Finished chip packages leave a press on four level lanes and have to turn down into a chute that slopes at 29°. Design the track between. x runs downstream from the press's middle; heights are from its bed, which ends at x 210 mm. The level lanes end at x 95, with their floor at 44 and centres at ±7.5 and ±22.5. Both floor lines meet at x 250.7. The chute starts 45.2 down the slope from there; a recess under it, 70.1 wide and 17 long, needs a rest 10 below its floor. Half of the tube loader's estimated 80 kg may bear on that, 390 N. From x 120 to 168 a bridge leaves an opening 70.1 wide and 51 high, for track and a 3 thick roof. Packages are 10.5 long, 10.33 over the leads and 2.45 high, and slide dry. We build 40 a year.

The curve sets the lane's height. At a floor radius of 100 mm a 10.5 long package needs 10.5² / (8 x 100) = 0.14 more, so 2.45 becomes 2.59 in a lane 2.8 high. Lanes are 10.8 wide and flare by 0.8 a side over the first 10, to catch packages from the level track. The foot stands on the bed up to x 200. Beyond it an arm hangs free and ends in a ledge 12 long and 9 thick, on which the chute rests. With 390 N there, the arm sees 390 x 90 / (70 x 19² / 6) = 8 MPa at the foot. The body is 70 wide, so the bridge lines it up within 0.05 a side. It is milled from 6061-T6 aluminium. Curved lanes and ledge are finished in one set-up, so that the chute's floor meets the lanes, and anodising resists the rubbing. Two M6 threads underneath hold it to the bed.

CAD program (OpenSCAD, mm):

```openscad
// Outfeed bend. Stands on the bed and curves the lanes down into the chute, which lies on its ledge.

$fn = 96;
eps = 0.01;
ARC_STEPS = 24;  // facets along each rounded corner of an outline

// Two points opposite each other about (x, y).
function pair(across, along, x = 0, y = 0) =
    [[x - across / 2, y - along / 2], [x + across / 2, y + along / 2]];

// Evenly spaced values about a middle.
function row(count, pitch, middle = 0) =
    [for (k = [0 : count - 1]) middle + (k - (count - 1) / 2) * pitch];

PITCH = [[3, 0.5], [4, 0.7], [5, 0.8], [6, 1], [8, 1.25], [10, 1.5], [12, 1.75], [16, 2], [24, 3]];  // ISO 261 coarse
TABLE_Z = 950;
INDEX = 14;
ROW_PITCH = 15;
ROWS = row(4, ROW_PITCH);
LANE_W = 10.8;
LANE_H = 2.8;
LANE_FLARE = [10, 0.8];  // flare: length, and width a side
PRESS_X = row(2, 34 * INDEX, 1052);  // a whole number of pitches apart
BED_T = 50;
BED_Z = TABLE_Z + BED_T;
SHOE = [190, 200];
OUTFEED_FLOOR = 44;
OUTFEED_W = 70;
LANE_JOINT = 0.2;
BEND_START = SHOE[0] / 2 + LANE_JOINT;
// the lanes' curve into the slope, their run beyond the knee, and the end of the foot
BEND_R = 100;
BEND_TAIL = 45;
BEND_FOOT = 200;
BEND_SCREWS = pair(25, 0, 150);
BEND_COVER_SCREWS = pair(0, 63, 185);
LEDGE_L = 12;
LEDGE_DROP = 10;
WEDGE_KNEE = 1920;
WEDGE_Z = [102, 692];
SLOPE = 29;
SIN = sin(SLOPE);
COS = cos(SLOPE);
CHUTE_Z = 105;
CHUTE_FLOOR = 124;
CHUTE_START = (WEDGE_Z[1] + CHUTE_FLOOR * COS - BED_Z - OUTFEED_FLOOR) / SIN;  // the knee, where its slope meets the outfeed's level

// Where the level of the lanes' floor meets the chute's (x, z), seen from the form press.
BEND_KNEE = [WEDGE_KNEE + CHUTE_START * COS + CHUTE_FLOOR * SIN - PRESS_X[1], OUTFEED_FLOOR];

function reverse(list) = [for (i = [len(list) - 1 : -1 : 0]) list[i]];
function xy(corner) = [corner[0], corner[1]];
function unit(v) = v / norm(v);

// The arc that rounds corner p between its neighbours a and b.
function arc(a, p, b, radius) =
    let (
        back = unit(a - p),
        ahead = unit(b - p),
        turn = atan2(cross(-back, ahead), -back * ahead),
        centre = p + unit(back + ahead) * radius / cos(turn / 2),
        first = p + back * radius * tan(abs(turn) / 2) - centre,
        from = atan2(first[1], first[0])
    )
    [for (k = [0 : ARC_STEPS])
        centre + radius * [cos(from + turn * k / ARC_STEPS), sin(from + turn * k / ARC_STEPS)]];

function rounded(outline) =
    let (n = len(outline))
    [for (i = [0 : n - 1])
        each len(outline[i]) == 3
            ? arc(xy(outline[(i + n - 1) % n]), xy(outline[i]), xy(outline[(i + 1) % n]), outline[i][2])
            : [outline[i]]];

// An outline of corners (x, z) or (x, z, radius), extruded along y about the middle.
module prism(outline, width) {
    rotate([90, 0, 0])
        linear_extrude(width, center = true)
            polygon(rounded(outline));
}

// Blind threads, drilled three pitches deeper. Runs down from the origin.
module tap(m, depth) {
    pitch = lookup(m, PITCH);
    core = depth + 3 * pitch;
    translate([0, 0, -core])
        cylinder(d = m - pitch, h = core + eps);
    translate([0, 0, -depth])
        cylinder(d = m, h = depth + eps);
}

// A point (x, z) from the knee.
function on_slope(along, rise) =
    BEND_KNEE + [along * COS + rise * SIN, rise * COS - along * SIN];

// From the die to the chute, at a height over the lanes' floor.
function bend_line(rise, tail = BEND_TAIL, start = BEND_START) =
    let (level = OUTFEED_FLOOR + rise)
    [
        [start, level],
        [BEND_KNEE[0] + rise * tan(SLOPE / 2), level, BEND_R + rise],
        on_slope(tail, rise)
    ];

module ledge_rebate() {
    beyond = BEND_TAIL + 2 * LEDGE_L;
    prism([
        on_slope(BEND_TAIL, -LEDGE_DROP),
        on_slope(beyond, -LEDGE_DROP),
        on_slope(beyond, 2 * LANE_H),
        on_slope(BEND_TAIL, 2 * LANE_H)
    ], OUTFEED_W + 2 * eps);
}

// Lead-in at the mouth of a lane.
module lane_flare() {
    length = LANE_FLARE[0];
    half = LANE_W / 2;
    mouth = half + LANE_FLARE[1];
    translate([BEND_START, 0, OUTFEED_FLOOR])
        linear_extrude(LANE_H + eps)
            polygon([
                [-eps, -mouth], [0, -mouth], [length, -half],
                [length, half], [0, mouth], [-eps, mouth]
            ]);
}

module lane() {
    tail = BEND_TAIL + eps;
    start = BEND_START - eps;
    prism(concat(bend_line(0, tail, start), reverse(bend_line(2 * LANE_H, tail, start))), LANE_W);
    lane_flare();
}

module outfeed_bend_blank(tail = BEND_TAIL + LEDGE_L) {
    belly = bend_line(CHUTE_Z - CHUTE_FLOOR, tail);
    under = belly[0][1];
    prism(concat(
        bend_line(LANE_H, tail),
        [belly[2], belly[1]],
        [[BEND_FOOT, under, 10.5], [BEND_FOOT, 0], [BEND_START, 0]]
    ), OUTFEED_W);
}

difference() {
    outfeed_bend_blank();
    ledge_rebate();
    for (y = ROWS)
        translate([0, y, 0])
            lane();
    for (p = BEND_COVER_SCREWS)
        translate([p[0], p[1], OUTFEED_FLOOR + LANE_H])
            tap(3, 7);
    for (p = BEND_SCREWS)
        translate([p[0], p[1], 0])
            rotate([180, 0, 0])
                tap(6, 14);
}
```
